Grub screws secure two fine threads in an electric cylinder, and something must stand between each screw's tip and the thread it presses on.

- Three places in each cylinder, 1,200 pieces a year, all to be the same.
- Two are in a locknut on a steel M25 x 1.5 journal. The wall there is 9.5 mm thick.
- One is in a carrier around a ball nut with an M48 x 1.5 thread. The wall there is 10 mm thick.
- Each hole is radial, tapped M5 right through, with a 4.2 mm core.
- The grub screws are M5 x 6 and must not stand out of the hole.
- The threads must still unscrew cleanly after the screw has been tightened and slackened.

The piece must be softer than the threads it presses on, so that it takes their shape and leaves them unmarked. Free-cutting brass C360 does that, and it is turned and parted off from 4 mm bar.

At 4 mm across, the pad drops through the 4.2 mm core of the M5 hole with 0.1 mm to spare all round. It needs no guide of its own.

Length comes from the thinner wall. Of its 9.5 mm the screw takes 6 mm, which leaves 3.5 mm. A 3 mm pad lets the screw sit 0.5 mm below the surface there, and 1 mm below it in the carrier.

Both ends have the same 0.3 mm chamfer, so the pad can go in either way round and does not catch on the thread.

The model, in FreeCAD:

```python
"""Lock pad."""

import FreeCAD as App
import Part
from FreeCAD import Vector

PAD_L = 3
PAD_D = 4
EDGE = 0.3

pad = Part.makeCylinder(PAD_D / 2, PAD_L, Vector(0, 0, 0))
# a lead-in on each edge that faces an end
rims = [e for e in pad.Edges if isinstance(e.Curve, Part.Circle)]
result = pad.makeChamfer(EDGE, rims)
Part.show(result)
```
